A cloth tail fin on an indoor blimp is stiffened by thin struts. This part keeps one strut in line on the fin's face.

- Strut: a 3 mm tube with 4.5 mm rubber tips, 445 mm long overall. Its axis lies 2.5 mm above the cloth.
- Measured from the strut's foot at the root, the last 24 mm or so before its head belong to the fin's rim tape and must stay free.
- The strut is pushed in from the root end after the fin is sewn, and can be drawn out again.
- It carries up to 19 N end to end; this part takes none of that, only the sideways hold.
- The fin is 0.1 mm ripstop nylon, and the tail must stay light.
- Quantity: 480 a year.

A long pocket guides the strut over most of its length for almost no weight. I cut it by laser from the fin's own 0.1 mm ripstop nylon, so that both cloths sew and stretch alike.

The strip is 411 mm long. It starts 5 mm above the strut's foot and ends 29 mm short of the head, clear of the rim tape. Both ends are open, so the strut goes in from the root.

The rubber tips set the section, not the tube, because a tip has to pass the whole length. The ridge has an inside radius of 2.25 mm for the 4.5 mm tips. Its flanks come down at 55° to a flat hem of 5 mm on each side, which gives the seam its place. Laid flat, the strip is about 24 mm wide. The 3 mm tube sits loosely between the tips.

The model, in build123d:

```python
"""Batten sleeve. It lies along x with its middle at the origin: the strut's foot is at x = -210.5, its head toward +x, and z = 0 is the middle of the fin's cloth."""

import math
from build123d import *

SKIN = 0.25
FIN_CLOTH = 0.1  # ripstop nylon of 50 g/m2
RIM_WIDTH, SLEEVE_SLOPE = 24, 55
TIP_D = 4.5
BATTEN_LENGTH = 445
BATTEN_HEM = 5


def sin(degrees):
    return math.sin(math.radians(degrees))


def cos(degrees):
    return math.cos(math.radians(degrees))


def solve(rising, low, high):
    """Where a function that rises from low to high passes 0."""
    for _ in range(50):
        middle = (low + high) / 2
        low, high = (middle, high) if rising(middle) < 0 else (low, middle)
    return low


class Course:
    """A smooth line. A leg is (radius, slope at its end) or (length, None); a run is a distance along it, an offset lies to its left."""

    def __init__(self, start, slope, legs):
        self.legs, self.marks = [], [0]
        for size, end in legs:
            turn = 0 if end is None else end - slope
            length = size * math.radians(abs(turn)) if turn else size
            self.legs.append((start, slope, turn, length))
            self.marks.append(self.marks[-1] + length)
            start, slope = self.at(self.marks[-1]), slope + turn
        self.length = self.marks[-1]

    def leg(self, run):
        return max(k for k in range(len(self.legs)) if self.marks[k] <= run or k == 0)

    def slope(self, run):
        k = self.leg(run)
        _, slope, turn, length = self.legs[k]
        return slope + turn * (run - self.marks[k]) / length

    def at(self, run, offset=0):
        k, now = self.leg(run), self.slope(run)
        (x, y), slope, turn, length = self.legs[k]
        if turn:
            radius = length / math.radians(turn)
            x, y = x + radius * (sin(now) - sin(slope)), y - radius * (cos(now) - cos(slope))
        else:
            x, y = x + (run - self.marks[k]) * cos(slope), y + (run - self.marks[k]) * sin(slope)
        return x - offset * sin(now), y + offset * cos(now)

    def run_to(self, x):
        return solve(lambda run: self.at(run)[0] - x, 0, self.length)

    def edges(self, first, last, offset=0):
        runs = [first, *(m for m in self.marks if first + 1e-6 < m < last - 1e-6), last]
        spans = [(self.at(a, offset), self.at((a + b) / 2, offset), self.at(b, offset), self.legs[self.leg((a + b) / 2)][2]) for a, b in zip(runs, runs[1:])]
        return [Edge.make_three_point_arc(a, b, c) if turn else Edge.make_line(a, c) for a, b, c, turn in spans]

    def band(self, first, last, low, high):
        """The face between two offsets."""
        ends = [Edge.make_line(self.at(run, low), self.at(run, high)) for run in (first, last)]
        return Face(Wire([*self.edges(first, last, low), *self.edges(first, last, high), *ends]))

    def across(self, run, z=0):
        """The plane square to the line: its x is the offset, its y the z of the drawing."""
        return Plane((*self.at(run), z), x_dir=(-sin(self.slope(run)), cos(self.slope(run)), 0), z_dir=(cos(self.slope(run)), sin(self.slope(run)), 0))


def both_ways(height, legs):
    """The symmetric course whose right half runs from (0, height), level at first, through the legs."""
    half = Course((0, height), 0, legs)
    back = [(size, None if end is None else -slope) for (size, end), (_, slope, _, _) in zip(legs, half.legs)][:0:-1]
    middle = (2 * legs[0][0], None) if legs[0][1] is None else legs[0]
    x, y = half.at(half.length)
    return Course((-x, y), -half.slope(half.length), [*back, middle, *legs[1:]])


ROD_HEIGHT = (FIN_CLOTH + TIP_D) / 2
BATTEN_HEIGHT = ROD_HEIGHT + SKIN  # its head lies on the hem of the rim's sleeve
BATTEN_SLEEVE = BATTEN_LENGTH - RIM_WIDTH - 2 * BATTEN_HEM


def batten_course():
    """The section of a batten's sleeve: a ridge between two hems."""
    ridge, fold = (TIP_D + FIN_CLOTH) / 2, 5 * FIN_CLOTH
    flank = (BATTEN_HEIGHT - FIN_CLOTH + ridge * cos(SLEEVE_SLOPE) - fold * (1 - cos(SLEEVE_SLOPE))) / sin(SLEEVE_SLOPE)
    return both_ways(BATTEN_HEIGHT + ridge, [(ridge, -SLEEVE_SLOPE), (flank, None), (fold, 0), (BATTEN_HEM, None)])


course = batten_course()
thick = FIN_CLOTH
width = BATTEN_SLEEVE

with BuildPart() as strip:
    extrude(Plane.YZ * course.band(0, course.length, -thick / 2, thick / 2), width / 2, both=True)

result = strip.part
```
